The sensor tower has a thin roof plate above its instrument shelf, and four supports hold the two apart. The shelf's top and the roof's underside are 37 mm apart. An M3 screw enters each support from below and reaches 5 mm in; another comes from above and reaches 6 mm.

The supports stand in two pairs, 42 mm apart along the robot. The roof's front edge overhangs the front pair by 85 mm. Someone may lean on that edge with 50 N, which pulls on the rear pair. Dust and drips get in. A robot has four supports, so plan for 40 a year.

Leaning on the overhang pulls the rear pair with 50 x 85 / 42 = 101 N, about 51 N on each post. That is little for an M3 thread, so the smallest handy bar will do.

I take 8 mm bright bar in 6061-T6, face it to 37 mm, and tap it M3 at both ends. It leaves 2.5 mm of metal round the thread, and end faces wide enough to hold the thin roof square.

The threads are 8 mm deep, 2 mm more than the longer screw needs, so neither screw can bottom before it clamps. The middle stays solid.

The ends are chamfered by 0.5 mm, so that no burr lifts a post off the plate. Bare aluminium is enough in this place.

The model, in OpenSCAD:

```openscad
/* Roof post. */

$fn = 96;

PITCH = 0.5;  // M3
LEAD_IN = 0.5;
ROOF_POST_D = 8;
SHELF_Z = 430;
SHELF_T = 3;
SHELF_TOP = SHELF_Z + SHELF_T;
ROOF_Z = 470;
eps = 0.01;

// Hole down from z = 0.
module drilled(d, depth) {
    translate([0, 0, -depth])
        cylinder(d = d, h = depth + eps);
}

// Blind thread, with the tap drill three pitches deeper.
module tapped(m, depth) {
    drilled(m, depth);
    drilled(m - PITCH, depth + 3 * PITCH);
}

// A rod, tapped at both ends.
module make_pillar(d, length, m, depth) {
    difference() {
        rotate_extrude()
            polygon([
                [0, 0],
                [d / 2 - LEAD_IN, 0],
                [d / 2, LEAD_IN],
                [d / 2, length - LEAD_IN],
                [d / 2 - LEAD_IN, length],
                [0, length]
            ]);
        mirror([0, 0, 1])
            tapped(m, depth);
        translate([0, 0, length])
            tapped(m, depth);
    }
}

make_pillar(ROOF_POST_D, ROOF_Z - SHELF_TOP, 3, 8);
```
